This is the weather cover over the front half of a street sweeper robot's top, 150 a year. The datum is the middle of a cross tube's top face, with M5 threads 150 mm to each side. A bracket 416 mm ahead and 101 mm lower has two more, 40 mm to each side, on a face that falls forward at 22°. Side panels stand 584 mm apart outside; their upper edge lies 30 mm below the datum at the rear and falls to 192 mm below it, 427 mm ahead. The front cover's edge goes on level from there, to 548 mm ahead. The rear cover begins 94 mm behind. A 106 mm hose, 208 mm right of the middle, comes up in front and enters rearward, under a cowl that is glued on. A water filler lies 280 mm ahead and 15 mm right. A hatch covers it and the bracket's screws; its two hinge blocks are screwed on from below, 46 mm left of the middle, 246 and 377 mm ahead. The cover carries a 22 mm stop button that people hit with 200 N.

A large, shallow shell at 150 a year suits vacuum forming: one-sided tool, 3 mm sheet. ASA stands sunlight without paint.

The top is level over the cross tube and then falls forward at 22°, parallel to most of the side panels' edge, so rain runs off. The walls lean 3° to leave the tool, and the shoulder has a 28 mm radius so that the sheet doesn't thin at a sharp edge.

The level top lies 20 mm above the tube. Two dimples, 17 mm deep, bring the skin down onto it, and their screws clamp solid plastic on steel. Rain stands in the dimples, so these two screws need sealing washers. The front pair goes straight through the slope into the bracket, about 110 mm from the stop button. That is too far for a blow: the bracket ends 27 mm past its screws, and 200 N on the button, 78 mm further on, bends the sheet with 15.6 N m. Over a width of some 270 mm that is 39 MPa, where ASA yields at about 45, and it is more at the bracket's corners. So the bracket's designer is asked to carry its face 110 mm further down the slope, 110 mm wide and 3 mm thick, with a hole 34 mm wide that runs from 17 mm below the button's middle to 33 mm above it. The button and its nut, which is out of reach once the cover is on, then pass through as the cover is lowered, and the sheet round them lies on steel, which bears 95 MPa. The bracket's sheet folds down into its leg where the face now ends, so the longer face is a flat plate with the leg welded under it. The cover isn't fitted without it.

Routing cuts the outline, a slot 118 mm wide for the hose, a 90 x 130 mm opening over the filler and the screw holes. The leaning walls stand up to 294 mm from the middle at their lower edge, so an outline flush with the side panels, at 292 mm, would pare them from 3 mm to as little as 1 mm. At both sides and in front the outline therefore lies 2.5 mm further out. It leaves the walls whole, with a lip of up to 2.5 mm along their lower edge.

CAD program (CadQuery, mm):

```python
"""Roof. x: to the robot's left, y: rearward from the rear axle, z: up from the ground. The datum is at (0, -530, 980)."""

import math
import cadquery as cq

Z = cq.Vector(0, 0, 1)
CLEAR = {3: 3.4, 4: 4.5, 5: 5.5, 6: 6.6, 8: 9, 10: 11}  # ISO 273 clearance holes
WALL = 3  # of the formed covers
DRAFT = 3
SEAM = 1
SIDE_X = 292
SEAM_Y = -957
EAVE_Z = 788
EAVE = [(SEAM_Y, EAVE_Z), (-930, 836), (-646, 950), (-432, 950)]  # the roof's lower edge
NOTCH_Y = -1032  # back of the front cover's notch for the hose; right of the hose, the roof ends 30 behind it
ROOF_Z, ROOF_KINK, ROOF_SLOPE, ROOF_FRONT, ROOF_REAR, SHOULDER_R = 1000, -655, 22, -1110, -438, 28
LEAN = math.radians(ROOF_SLOPE)
SLOPE = cq.Plane((0, ROOF_KINK, ROOF_Z), (1, 0, 0), (0, -math.sin(LEAN), math.cos(LEAN)))  # z: out of the roof's slope, y: up it
ROOF_SCREWS, ROOF_DIMPLE = [(-150, -530), (150, -530)], 17
HATCH_SCREWS = [(-40, -315), (40, -315)]
FILLER_Y = -810
STOP_AT = -420  # stop button, down the slope
BUTTON_HOLE = 22.5
HOSE_X = -208
HOSE_D = 106
FILLER_X = -15
HATCH_HINGES = (-272, -130)


def side(x):
    """A workplane for (y, z), facing left."""
    return cq.Workplane("YZ", origin=(x, 0, 0))


def level(z):
    return cq.Workplane("XY", origin=(0, 0, z))


def polar(r, angle, centre=(0, 0)):
    return centre[0] + r * math.cos(math.radians(angle)), centre[1] + r * math.sin(math.radians(angle))


def shifted(corners, inset, closed=True):
    """The corners moved to the left of their run by inset, with their radii changed to suit."""
    out, spots = [], [cq.Vector(*c[:2]) for c in corners]
    for k, (c, p) in enumerate(zip(corners, spots)):
        a, b = (p - spots[k - 1]).normalized(), (spots[(k + 1) % len(spots)] - p).normalized()
        if not closed:
            a, b = (b if k == 0 else a), (a if k == len(spots) - 1 else b)
        q = p + Z.cross(a + b) * (inset / (1 + a.dot(b)))
        r = c[2] if len(c) > 2 else 0
        out.append((q.x, q.y, r and max(r - math.copysign(1, a.cross(b).z) * inset, 0.2)))
    return out


def outline(wp, corners, inset=0):
    """Draws a closed run of lines and tangent arcs through the corners."""
    turn = sum(a[0] * b[1] - a[1] * b[0] for a, b in zip(corners, [*corners[1:], corners[0]]))
    corners = shifted(corners if turn > 0 else corners[::-1], inset)
    spots, ends = [cq.Vector(*c[:2]) for c in corners], []
    for k, (c, p) in enumerate(zip(corners, spots)):
        r = c[2]
        if not r:
            ends.append((p, None, p))
            continue
        a, b = (spots[k - 1] - p).normalized(), (spots[(k + 1) % len(spots)] - p).normalized()
        half = a.getAngle(b) / 2
        ends.append((p + a * (r / math.tan(half)), p + (a + b).normalized() * (r / math.sin(half) - r), p + b * (r / math.tan(half))))
    wp = wp.moveTo(ends[0][2].x, ends[0][2].y)
    for start, middle, end in [*ends[1:], ends[0]]:
        wp = wp.lineTo(start.x, start.y)
        if middle is not None:
            wp = wp.threePointArc((middle.x, middle.y), (end.x, end.y))
    return wp.close()


def dimple(at, depth, t, r=6.5):
    """The cutter that sinks a screw's seat into a formed skin."""
    rim = r + 1.5 + depth * 0.3
    section = shifted([(0, -depth), (r + 1.5, -depth, 2), (rim, -0.5, 6), (rim + 9, 0.5)], -t, closed=False)
    wp = cq.Workplane("XZ", origin=(*at, ROOF_Z))
    return outline(wp, [*section, (section[-1][0], 2), (0, 2)]).revolve(360, (0, 0, 0), (0, 1, 0))


def roof_form(t):
    rise = (EAVE[2][1] - EAVE_Z) * math.tan(math.radians(DRAFT))
    half = SIDE_X + 1.5
    left = [(half, ROOF_FRONT - 1, 91), (half, SEAM_Y - 25, 2000), (half + rise, EAVE[2][0] - 20, 6000), (half + rise, -380)]
    plan = [*left, *[(-c[0], *c[1:]) for c in left[::-1]]]
    far = polar(520, 180 + ROOF_SLOPE, (ROOF_KINK, ROOF_Z))
    top = shifted([(-370, ROOF_Z), (ROOF_KINK, ROOF_Z, 150), far], t, closed=False)
    ledge = shifted([(-400, EAVE[3][1]), (*EAVE[2], 20), (*EAVE[1], 12), (*EAVE[0], 12), (-1150, EAVE_Z)], t - WALL - SEAM, closed=False)

    # drafted walls under the roof's profile
    lean = math.radians(DRAFT)
    rows = [outline(level(EAVE_Z + z), plan, z * math.tan(lean) + t / math.cos(lean)).val() for z in (-50, 300 - t)]
    profile = outline(side(-400), [*top, (top[-1][0], 700), (top[0][0], 700)]).extrude(800)
    form = cq.Workplane(obj=cq.Solid.makeLoft(rows, True)).intersect(profile)

    # shoulder: the crown's rim, but for its rear edge
    form = (
        form.faces()
        .filter(lambda f: f.normalAt().z > 0.5)
        .edges("(not |X) or <Y")
        .filter(lambda e: e.Center().y < -400)
        .fillet(SHOULDER_R - t)
    )

    form = form.union(outline(side(-330), [*ledge, (-1150, 735 - t), (-400, 735 - t)]).extrude(660))
    for at in ROOF_SCREWS:
        form = form.cut(dimple(at, ROOF_DIMPLE, t, 10))
    return form


def roof_trim():
    slot, lip = HOSE_D / 2 + 6, 2.5  # the lip keeps the cut clear of the leaning walls, which stand at up to 294
    corners = [
        (SIDE_X + lip, ROOF_REAR),
        (-SIDE_X - lip, ROOF_REAR),
        (-SIDE_X - lip, NOTCH_Y + 30, 8),
        (HOSE_X - slot, NOTCH_Y + 30, 8),
        (HOSE_X - slot, -745, 40),
        (HOSE_X + slot, -745, 40),
        (HOSE_X + slot, -1045, 40),
        (-120, ROOF_FRONT - lip, 20),
        (SIDE_X + lip, ROOF_FRONT - lip, 90),
    ]
    filler = cq.Workplane("XY", origin=(FILLER_X, FILLER_Y, EAVE_Z - 5)).rect(90, 130).extrude(250).edges("|Z").fillet(25)
    return outline(level(EAVE_Z - 5), corners).extrude(250).cut(filler)


HATCH_BLOCK_SCREWS = [(46, y) for y in HATCH_HINGES]

# a formed cover: its outer shape, trimmed to an outline, less its inner one
roof = roof_form(0).intersect(roof_trim()).cut(roof_form(WALL))

roof = roof.copyWorkplane(level(ROOF_Z - 22)).pushPoints(ROOF_SCREWS).circle(CLEAR[5] / 2).cutBlind(8)
roof = (
    roof.copyWorkplane(cq.Workplane(SLOPE))
    .pushPoints(HATCH_SCREWS).circle(CLEAR[5] / 2).cutBlind(-6)
    .pushPoints([(0, STOP_AT)]).circle(BUTTON_HOLE / 2).cutBlind(-6)
    .pushPoints(HATCH_BLOCK_SCREWS).circle(CLEAR[4] / 2).cutBlind(-6)
)

result = roof
```
